Two of these go into every corrugated-conduit fitting, so 1,000,000 a year. Each lets the conduit in by hand, then holds 50 N of pull.

Origin: conduit axis, front wall of the collar's seat; Z toward the conduit's entry. It goes in along -Y.

- Conduit: 13.0 mm over crests, grooves 1.3 mm wide and deep, whose flanks may lean.
- Seat: z 0 to 3.2, from x -3.4 to a wall that runs at 22° from X and passes the axis 2.5 mm on its +Y side, floor radius 7.7; collar radius 9.5, with a corner of 10.7 at 39.5°.
- Window, its radii taken about x 0.4: x -3.4 to 2.3; front sill from radius 5.8, z 1.7, sloping 15° forward; rear edge at radius 7.5, z 3.2.
- Pocket: x 7.0 to 8.1, its inner wall flaring to x 6.4 at y 6.4, z 0.7 to 3.2, with a catch edge at x 7.0, y 1.7, where a 2 mm screwdriver can reach.
- Ahead of the seat, past 103° from X, a neck fills radius 8.6.

Self-extinguishing, -40 to +105 °C.

Easy entry needs a soft spring, and 50 N needs a hard stop, so I separate the two. A leaf 0.9 mm thick only returns the tooth. The load goes through a tail raked at 35°, which runs under the window's rear edge and is pushed inward with 50 x tan 35° = 35 N, onto a foot on the seat's floor.

The tooth is 5 mm wide, with a square holding face and a 40° entry ramp. It bites 0.6 mm near the leaf's root and 0.9 mm at the far side, which lifts most. Its front follows the 15° sill, and the free end is cut back to pass the neck.

The prong tapers from 1.0 to 0.6 mm and ends in a 0.35 mm barb, whose sloping back yields to a screwdriver. It is drawn 0.25 mm out of line, to press the foot down. Its root has a 1.5 mm fillet.

Flame-retardant PA6, moulded along Z in a two-plate tool parted at the holding face, then conditioned so that it bends without cracking.

The model, in build123d:

```python
"""Retainer."""

from math import cos, radians, tan
from build123d import *

CONDUIT_D = 13  # crests of corrugated conduit NW10
DRAFT = 0.5
PLAY, FLOAT = 0.2, 0.1  # of a retainer in its seat: across the axis, and each way along it
BARREL_D = 17.2
FLATS_TURN = 22  # from X, the direction of the wall at the seat's start
COLLAR_D = 19
CORNER_R, CORNER_SPAN, CORNER_AT = 3.2, 65, FLATS_TURN + 17.5
FLOOR_D = 15.4  # floor of the retainers' seats
SEAT_W, SEAT_START, SEAT_END = 3.2, 2.5, -3.4  # its start runs at FLATS_TURN, its end along Y
LEAF_D, LEAF_T, LEAF_BACK = 18.2, 0.9, SEAT_W - FLOAT
TOOTH_W, TOOTH_END, TOOTH_Z = 5, 2, 2  # width, its side toward the prong, holding face
TOOTH_BITE, TOOTH_SHIFT = 0.7, 0.4  # off centre, so 0.6 deep in the groove where it lifts least and 0.9 where most
TOOTH_LAND, RAMP_H, RAMP_ANGLE = 0.1, 1.15, 40  # thin enough for the grooves of the fine profile
TAIL_RAKE, SILL_RAKE = 35, 15  # cones behind and before it: a pull on the conduit wedges it inward, a push lets it lift
EASE_R, EASE_FROM, EASE_ARC = BARREL_D / 2 + PLAY, 100, 30  # where the free end lies behind the neck
HEEL_X = 8.1
TAPER_Y = 5.2
NOSE_Y = 0.5
PRONG_Z, PRONG_ROOT, PRONG_TIP, ROOT_R = 0.9, 1, 0.6, 1.5  # its front, thicknesses, and the fillet under the leaf
PRELOAD = 0.25  # the prong is drawn relaxed, this deep in the catch that it presses on
BARB, BARB_LAND, BARB_ANGLE = 0.35, 0.1, 55  # its sloping back holds against the crests and yields to a screwdriver
CATCH_X = 7
CATCH_Y = 1.7
LEAN = tan(radians(TAIL_RAKE))
TOOTH_AXIS = Axis((TOOTH_SHIFT, 0, 0), (0, 0, 1))
EDGE_R = CONDUIT_D / 2 - TOOTH_BITE
TAIL_R, TAIL_Z = EDGE_R + RAMP_H, TOOTH_Z + TOOTH_LAND + RAMP_H / tan(radians(RAMP_ANGLE))  # where the ramp ends
KEYWAY_R = TAIL_R + (TAIL_Z - LEAF_BACK) / LEAN  # the edge under which the tail wedges
FAR = 15  # reach of a cut that runs out of the piece
FROM_CORNER, FROM_BASE = (Align.MIN, Align.MIN), (Align.CENTER, Align.MIN)


def polar(r, angle):
    return Vector(r, 0).rotate(Axis.Z, angle)


def outline(d):
    """The collar's section, or one parallel to it, d across its round part."""
    half = CORNER_SPAN / 2
    reach = (COLLAR_D / 2 - CORNER_R) / cos(radians(half))
    with BuildSketch() as section:
        with BuildLine():
            for at in (CORNER_AT, CORNER_AT + 180):
                corner = CenterArc(polar(reach, at), CORNER_R - (COLLAR_D - d) / 2, at - half, CORNER_SPAN)
                back = CenterArc((0, 0), d / 2, at + half, 180 - CORNER_SPAN)
                Line(polar(d / 2, at - half), corner @ 0)
                Line(corner @ 1, back @ 0)
        make_face()
    return section.sketch


def seat(play=0):
    """The stretch of the collar that one retainer takes."""
    with BuildSketch() as sector:
        with Locations((SEAT_END + play, 0)):
            Rectangle(FAR, FAR, rotation=DRAFT, align=FROM_CORNER)
        with Locations(polar(SEAT_START + play, FLATS_TURN + 90)):
            Rectangle(2 * FAR, FAR, rotation=FLATS_TURN, align=FROM_BASE, mode=Mode.INTERSECT)
    return sector.sketch


def on_front(r, play=0):
    """The point at r on the cone in front of the tooth, which runs through the tooth's edge."""
    return r, TOOTH_Z - play - (r - EDGE_R) * tan(radians(SILL_RAKE))


def under_leaf(x):
    """The point at x on the leaf's inner face, where that runs straight."""
    normal = polar(1, CORNER_AT + CORNER_SPAN / 2)
    return x, (LEAF_D / 2 - LEAF_T - x * normal.X) / normal.Y


with BuildPart() as retainer:
    # Tooth: a square holding face, a ramp and a conical tail
    with BuildSketch(Plane.XZ), Locations((TOOTH_SHIFT, 0)):
        Polygon((EDGE_R, TOOTH_Z), (TAIL_R, TOOTH_Z), on_front(TAIL_R), on_front(BARREL_D / 2), (BARREL_D / 2, LEAF_BACK),
                (KEYWAY_R, LEAF_BACK), (TAIL_R, TAIL_Z), (EDGE_R, TOOTH_Z + TOOTH_LAND), align=None)
    revolve(axis=TOOTH_AXIS)
    with BuildSketch(), Locations((TOOTH_END - TOOTH_W, 0)):
        Rectangle(TOOTH_W, FAR, align=FROM_CORNER)
    extrude(amount=FAR, mode=Mode.INTERSECT)
    # Leaf, which runs on into the tapered prong with its barb
    knee, x = under_leaf(HEEL_X - PRONG_ROOT), CATCH_X - PRELOAD
    barb_y = CATCH_Y - BARB / tan(radians(BARB_ANGLE))
    with BuildSketch(Plane.XY.offset(PRONG_Z)) as spring:
        Polygon(under_leaf(TOOTH_END), knee, (x, CATCH_Y), (x - BARB, barb_y), (x - BARB, barb_y - BARB_LAND),
                (x + FLOAT, NOSE_Y), (x + PRONG_TIP - FLOAT, NOSE_Y), (x + PRONG_TIP, CATCH_Y), (HEEL_X, TAPER_Y),
                (HEEL_X, FAR), (TOOTH_END, FAR), align=None)
        fillet(spring.vertices().sort_by_distance(knee)[0], ROOT_R)
        add(outline(LEAF_D), mode=Mode.INTERSECT)
    extrude(amount=LEAF_BACK - PRONG_Z)
    # Band. In front of the tooth it reaches down to the seat as a foot, which sets the bite and takes the wedging force
    with BuildSketch(Plane.XY.offset(FLOAT)):
        add(outline(LEAF_D))
        add(seat(PLAY), mode=Mode.INTERSECT)
        Circle(FLOOR_D / 2, mode=Mode.SUBTRACT)
        add(split(outline(LEAF_D - 2 * LEAF_T), Plane.YZ.offset(TOOTH_END), mode=Mode.PRIVATE), mode=Mode.SUBTRACT)
    extrude(amount=LEAF_BACK - FLOAT)
    # The free end is eased, to pass the neck as it lifts
    with BuildSketch(Plane.XZ.rotated((0, 0, EASE_FROM))):
        Polygon((EASE_R, FLOAT), (TAIL_R, FLOAT), (TAIL_R, FLOAT + (EASE_R - TAIL_R) * LEAN), align=None)
    revolve(axis=Axis.Z, revolution_arc=EASE_ARC, mode=Mode.SUBTRACT)

result = retainer.part
```
